- One of two upright supports for a tiller's tilting head: it holds a pivot pin and gives the laid-back head a rest.
- Datum: the pivot axis.
- Pivot pin: 20 mm, fixed; its flange is locked by an M6 screw 17 mm below the axis.
- Front beam: top face 105.6 mm below the datum, 50 mm wide, centred 1.4 mm behind it.
- Cross member: top face 162.6 mm below, 50 mm wide, centred 246 mm behind.
- Rest: a 32 mm round boss swings down onto it, its axis stopping 155 mm behind and 84 mm above the datum.
- Load: 2,400 N at the pin, or at the rest, pointing down and back.
- Mud and rain. 40 a year.

Pin, rest and both beams lie in one upright plane, so a single flat plate joins them all. It is laser-cut from 6.35 mm S235 and welded on edge to both beams. A short leg carries the pivot straight down to the front beam. The broad rear upright stands behind the rest and carries it on its front corner, as the boss pushes down and back.

The seat is a shallow arc of 16 mm radius, about 6 mm deep, so the boss drops in without a guide. The eye is 52 mm across and reamed to 20.03 mm, as a laser-cut hole would be too rough for the pin. At 2,400 N the pin presses on it with 2,400 / (20 × 6.35) = 19 MPa. The M6 hole is tapped through the plate. A 26 by 96 mm window in the upright saves about 0.12 kg.

The model, in OpenSCAD:

```openscad
// Head stand. An upright with a seat for the boss, and an arm forward to the pivot's eye, which stands on the front beam; x runs forward and y up from the ground under the front axle, which puts the pivot axis, the brief's datum, at x = 81.4, y = 477.6.

$fn = 96;
eps = 1;

THICK = 6.35;

TYRE_D = 450;
AXLE_Z = TYRE_D / 2;
AXLE_BEAM_W = 40;
UNDER_RAIL_W = 30;
SIDE_RAIL_W = 40;
FLOOR = AXLE_Z + AXLE_BEAM_W / 2;
DECK = FLOOR + UNDER_RAIL_W + SIDE_RAIL_W;
CROSS_MEMBER_W = 50;
FRONT_BEAM_H = 80;
FRONT_LOW = 292;
TILT = 44;
CRADLE = [174, 720];  // the foot of the tilting head, laid back: u forward, w up its axis
COLUMN_U = -235;
PIVOT_W = -110;
PIVOT = spot(COLUMN_U, PIVOT_W);
PIVOT_D = 20.03;
PIN_LOCK_R = 17;
PIN_LOCK_D = 6;
BOSS_U = -288;
BOSS_W = 58;
TILT_BOSS_D = 32;
STAND_X = -165;
STAND_TOP = 552;
STAND_EYE_R = 26;
STAND_WINDOW = [26, 96];
STAND_WINDOW_AT = [-146, 484];
WINDOW_R = 6;
FILLET_R = 8;
STAY_TOP = spot(BOSS_U, BOSS_W);

rear = STAND_X - CROSS_MEMBER_W / 2;
beam_top = FRONT_LOW + FRONT_BEAM_H;
x = PIVOT[0];
z = PIVOT[1];

// each corner is [x, y, fillet radius], counterclockwise
outline = [
    [rear, DECK, 0],
    [rear + CROSS_MEMBER_W, DECK, 0],
    [-120, 425, FILLET_R],
    [x - 26, z - 20, FILLET_R],
    [x - 26, beam_top, 0],
    [x + 22, beam_top, 0],
    [x + 22, z, 0],
    [x, z + 20, 0],
    [-62, 472, FILLET_R],
    [-48, STAND_TOP, FILLET_R],
    [rear, STAND_TOP, FILLET_R]
];

// a place on the tilting head, seen from the side
function spot(u, w) = CRADLE + [u * cos(TILT) - w * sin(TILT), u * sin(TILT) + w * cos(TILT)];

function xy(p) = [p[0], p[1]];
function unit(v) = v / norm(v);

// the arc that rounds corner p between its neighbours a and b
function arc(a, p, b, r, steps = 24) =
    let (
        u = unit(a - p),
        v = unit(b - p),
        half = acos(u * v) / 2,
        centre = p + unit(u + v) * r / sin(half),
        from = p + u * r / tan(half) - centre,
        start = atan2(from[1], from[0]),
        sweep = -sign(cross(u, v)) * (180 - 2 * half)
    )
    [for (i = [0 : steps]) centre + r * [cos(start + sweep * i / steps), sin(start + sweep * i / steps)]];

module rounded_polygon(corners) {
    n = len(corners);
    polygon([
        for (i = [0 : n - 1])
            let (p = corners[i], a = corners[(i + n - 1) % n], b = corners[(i + 1) % n])
            each (p[2] > 0 ? arc(xy(a), xy(p), xy(b), p[2]) : [xy(p)])
    ]);
}

module profile() {
    difference() {
        union() {
            rounded_polygon(outline);
            translate(PIVOT) circle(STAND_EYE_R);
        }
        translate(STAY_TOP) circle(d = TILT_BOSS_D);
        translate(STAND_WINDOW_AT)
            offset(r = WINDOW_R)
                square(STAND_WINDOW - 2 * [WINDOW_R, WINDOW_R], center = true);
    }
}

module drill(at, d) {
    translate([at[0], at[1], -eps]) cylinder(d = d, h = THICK + 2 * eps);
}

difference() {
    linear_extrude(THICK) profile();
    drill(PIVOT, PIVOT_D);
    drill(PIVOT - [0, PIN_LOCK_R], PIN_LOCK_D);
}
```
